Feather tufts on a cat toy need a small holder that keeps them together and hangs from a sprung plastic ring. The ring's two ends are pins 2 mm across, on one axis and pointing at each other, with 2.8 mm between their tips; the shoulders behind them stand 6.1 mm apart. Measured down from that axis, the tufts form a bundle 4 mm across that is glued in over about 5 mm and hangs downward; above the axis, the toy's own loop needs everything beyond 5 mm. A cat pulls with up to 20 N and chews. Owners spread the ring by hand to change the lure. Make 200,000 a year, light enough to keep the whole lure near 1 g.

The ring's shoulders leave 6.1 mm, so the holder is a plain cylinder 6 mm across that fits between them. A 2.1 mm hole right through takes both pins. At 2 mm it would be no wider than they are, and with 0.05 mm of moulding scatter on either, some pins would jam that an owner has to move by hand. The extra 0.1 mm covers that scatter on pin and hole together, and still leaves 1.25 mm above the hole and 0.95 mm between it and the bore. The owner spreads the ring to free it, so the holder itself needs no spring or clip.

It is 9.2 mm long: 2.3 mm above the pin axis and 6.9 mm below. Under a 20 N pull each pin bears on the top of its hole with 10 N, against 1.25 mm of material. Below, a bore 4 mm across and 4.9 mm deep takes the glued tufts. It stops 0.95 mm short of the pin hole, so glue cannot run into it, and leaves a wall of nearly 1 mm.

PA6 is tough enough for teeth at that wall. Rounded ends of 0.4 mm leave no sharp edge on the outside; the rims of the bore and the pin hole stay square, but the tufts fill the one and the ring's shoulders cover the other. The mould parts across the pin hole, which both halves form, and one side core makes the bore.

CAD program (build123d, mm):

```python
"""Tassel holder."""

import math
from functools import cache
from build123d import *

FINE_DRAFT = 0.6
RING_PIN_AT = 9.5
RING_PIN_D, RING_PIN_PLAY = 2, 0.05  # play all round, so that the pins move by hand
FERRULE_D, FERRULE_FROM, FERRULE_TO, FERRULE_BORE, FERRULE_DEPTH = 6, 7.2, 16.4, 4, 4.9
TOP = (Align.CENTER, Align.CENTER, Align.MAX)


def post(at, d, z0, z1, draft=FINE_DRAFT):
    """A round post along z, d across at z0, that widens by its draft toward z1."""
    grow = abs(z1 - z0) * math.tan(math.radians(draft))
    return Solid.make_cone(d / 2, d / 2 + grow, abs(z1 - z0), Plane((*at, z0), x_dir=(1, 0, 0), z_dir=(0, 0, z1 - z0)))


@cache
def make_tassel_holder():
    """The holder, bore downward. z = 0 lies 9.5 above the axis of the ring's pins, which runs along y."""
    with BuildPart() as holder:
        with Locations((0, 0, -FERRULE_FROM)):
            Cylinder(FERRULE_D / 2, FERRULE_TO - FERRULE_FROM, align=TOP)
        fillet(holder.edges().filter_by(GeomType.CIRCLE), 0.4)
        with Locations((0, 0, -RING_PIN_AT)):
            Cylinder(RING_PIN_D / 2 + RING_PIN_PLAY, 2 * FERRULE_D, rotation=(90, 0, 0), mode=Mode.SUBTRACT)
        add(post((0, 0), FERRULE_BORE, FERRULE_DEPTH - FERRULE_TO, -FERRULE_TO - 1), mode=Mode.SUBTRACT)
    return holder.part


result = make_tassel_holder()
```
